The rotor core of a servo motor is built from two packs of 85 sheets, each pack 42.5 mm long, and 3.4 million sheets are needed a year. From the shaft's axis, each sheet fits a knurled seat of 28.05 mm with one keyway 4 mm wide, its floor at 12.4 mm radius, and carries ten magnets of 31 degrees with an inner radius of 23 mm. The magnets of one pack must stand 3 degrees off those of the other, to cancel cogging, while both packs use the same keyway. Peak torque is 19.1 N m over the whole core, half a pole's flux is 0.45 mWb, speed reaches 5,000 rpm, and inertia should be low.

One die can serve both packs if the stagger is built into the sheet. The ten nibs that locate the magnets stand 1.5 degrees off the key; turn a pack over, and it stands 1.5 degrees the other way, which makes the 3 degrees.

The flux hardly changes in the rotor, so plain steel would do magnetically. M400-50A is used because it is a common stamping strip and comes flat and insulated.

The core is 46 mm across with a 28 mm bore, pressed on the knurl. Its key is 3.9 mm wide and clears the keyway's floor by 0.2 mm, so the round seat does the centring. Nibs are 1.8 mm wide in the 2 mm left between magnets, and 0.8 mm high. Ten 3.5 mm holes save inertia. They lie within 1.5 degrees of the magnets' middles, where the least flux passes along the ring; between poles the full 9 mm remains, at 0.6 T.

The part in CadQuery (millimetres):

```python
"""Rotor lamination."""

import cadquery as cq

SHEET_T = 0.5
POLES, CORE_D, CORE_BORE = 10, 46, 28
STAGGER = 3
NIB_W, NIB_H = 1.8, 0.8
CORE_KEY_W, CORE_KEY_DEPTH, CORE_KEY_PLAY = 4, 1.6, 0.1
VENT_CIRCLE, VENT_D = 36, 3.5


def rotor_outline():
    """A round core with a nib between each two magnets. It stands half the stagger off its key, so that a pack turned over gives the whole."""
    core = cq.Workplane("XY").circle(CORE_D / 2).extrude(SHEET_T)
    nibs = (
        cq.Workplane("XY")
        .polarArray(CORE_D / 2, 180 / POLES - STAGGER / 2, 360, POLES)
        .rect(2 * NIB_H, NIB_W)
        .extrude(SHEET_T)
    )
    return core.union(nibs)


def rotor_bore():
    key = (
        cq.Workplane("XY")
        .center(0, CORE_BORE / 2)
        .rect(CORE_KEY_W - CORE_KEY_PLAY, 2 * (CORE_KEY_DEPTH - 2 * CORE_KEY_PLAY))
        .extrude(SHEET_T)
        .edges("|Z")
        .fillet(0.3)
    )
    return cq.Workplane("XY").circle(CORE_BORE / 2).extrude(SHEET_T).cut(key)


vents = (
    cq.Workplane("XY")
    .polarArray(VENT_CIRCLE / 2, 0, 360, POLES)
    .circle(VENT_D / 2)
    .extrude(SHEET_T)
)

result = rotor_outline().cut(rotor_bore()).cut(vents)
```
